Design the hub at the end of a manipulator's outer link, in which the tool head turns about a vertical axis. Heights count from the link's top face. The link is a steel tube, 100 wide and 80 high, cut to fit a 100 mm round. Two taper roller bearings, 62 outside and 18 wide, have their outer faces at +8 and -68; their outer rings are pressed in. A lip seal, 62 x 8, closes each side, the upper one flush with the top. A brake disc with an 88 hole lies at +18, on six M6 screws on a 104 circle. A cable cap screws on below, at -88, with three M5 on a 78 circle. The lock nut, 50 across, is turned from below.

The head brings a moment of 0.33 kN m, 0.65 in a fault, and the brake 204 N m. The bearings need regreasing. Forty a year.

Everything here is round, so the hub is turned from an S355 slug and welded into the link's cut end. Its body is 100 in diameter and 106 high, which leaves 19 mm of wall round the bearings.

The disc's screws lie on 104, outside that body. The top 18 mm therefore widen to a 122 rim, just above the link's top face. The M6 holes are blind and end 2 mm above the rim's underside.

The bore is 61.96 at both ends, for a press fit on the 62 outer rings, with a 54 land between that gives each ring a 4 mm shoulder. The seats are 38 deep below and 28 above. The lower one is longer because seal and lock nut lie there. Welding pulls the hub out of round, so the seats keep stock and are bored afterwards.

An M6 thread for a grease nipple enters midway between the bearings. Three M5 threads below take the cap.

The part in FreeCAD (millimetres):

```python
"""Wrist hub. It stands on z = 0, which is 88 below the link's top face, and the link comes from -x.

WRIST_CONES, WRIST_DISC_Z, LINK_Z and ROUND_HUB_Z are heights from a level 172 below the link's top face.
"""

import math
import FreeCAD as App
import Part
from FreeCAD import Vector

WRIST_BEARING_OD, WRIST_BEARING_T = 62, 18  # 32007, ISO 355
LEAD_IN = 1
CUP_TIGHT = 0.04
WRIST_CONES = (104, 180)
WRIST_DISC_Z = 190
WRIST_DISC_BOLT_R = 52
LINK_Z, LINK_H = 92, 80
LINK_TOP = LINK_Z + LINK_H
ROUND_HUB_D = 100
ROUND_HUB_Z = 84
WRIST_RIM_D = 122
CAP_BOLT_R = 39
UP = Vector(0, 0, 1)
DOWN = Vector(0, 0, -1)
PITCH = {3: 0.5, 4: 0.7, 5: 0.8, 6: 1, 8: 1.25, 10: 1.5, 12: 1.75}
POINT = 0.3  # a drill's point, in diameters


def tapped(part, at, way, m, depth, blind=False):
    """Threads to that depth; a blind one is drilled three pitches deeper."""
    pitch = PITCH[m]
    d = round(m - pitch + 0.01, 1)
    drilled = depth + 3 * pitch * blind
    for p in at:
        part = part.cut(Part.makeCylinder(d / 2, drilled, p, way))
        part = part.cut(Part.makeCylinder(m / 2, depth, p, way))
        if blind:
            part = part.cut(Part.makeCone(d / 2, 0, POINT * d, p + way * drilled, way))
    return part


def around(r, count, z, start=0):
    angles = [math.radians(start + 360 * k / count) for k in range(count)]
    return [Vector(r * math.cos(a), r * math.sin(a), z) for a in angles]


def section(profile):
    """The half section of a round piece, from (radius, height) corners."""
    points = [Vector(r, 0, z) for r, z in profile]
    return Part.Face(Part.makePolygon(points + points[:1]))


def hub_bore(od, t, cones, low, high):
    """A hub's bore from the top down: a seat for cup and seal at each end, and a shoulder between them."""
    seat, land = (od - CUP_TIGHT) / 2, od / 2 - 4
    under, over = cones[0] + t - low, cones[1] - t - low
    return [(seat + LEAD_IN, high - low), (seat, high - low - LEAD_IN), (seat, over), (land, over),
            (land, under), (seat, under), (seat, LEAD_IN), (seat + LEAD_IN, 0)]


WRIST_HUB_H, WRIST_RIM = WRIST_DISC_Z - ROUND_HUB_Z, LINK_TOP - ROUND_HUB_Z
WRIST_HUB = [(ROUND_HUB_D / 2 - 1, 0), (ROUND_HUB_D / 2, 1), (ROUND_HUB_D / 2, WRIST_RIM), (WRIST_RIM_D / 2, WRIST_RIM),
             (WRIST_RIM_D / 2, WRIST_HUB_H - 1), (WRIST_RIM_D / 2 - 1, WRIST_HUB_H),
             *hub_bore(WRIST_BEARING_OD, WRIST_BEARING_T, WRIST_CONES, ROUND_HUB_Z, WRIST_DISC_Z)]
WRIST_DISC_BOLTS, CAP_BOLTS = around(WRIST_DISC_BOLT_R, 6, WRIST_HUB_H, 30), around(CAP_BOLT_R, 3, 0)
WRIST_NIPPLE = around(ROUND_HUB_D / 2, 1, sum(WRIST_CONES) / 2 - ROUND_HUB_Z, -75)[0]

result = section(WRIST_HUB).revolve(Vector(0, 0, 0), UP, 360)
result = tapped(result, WRIST_DISC_BOLTS, DOWN, 6, 11.5, blind=True)
result = tapped(result, CAP_BOLTS, UP, 5, 11, blind=True)
result = tapped(result, [WRIST_NIPPLE], around(-1, 1, 0, -75)[0], 6, 24)
Part.show(result)
```
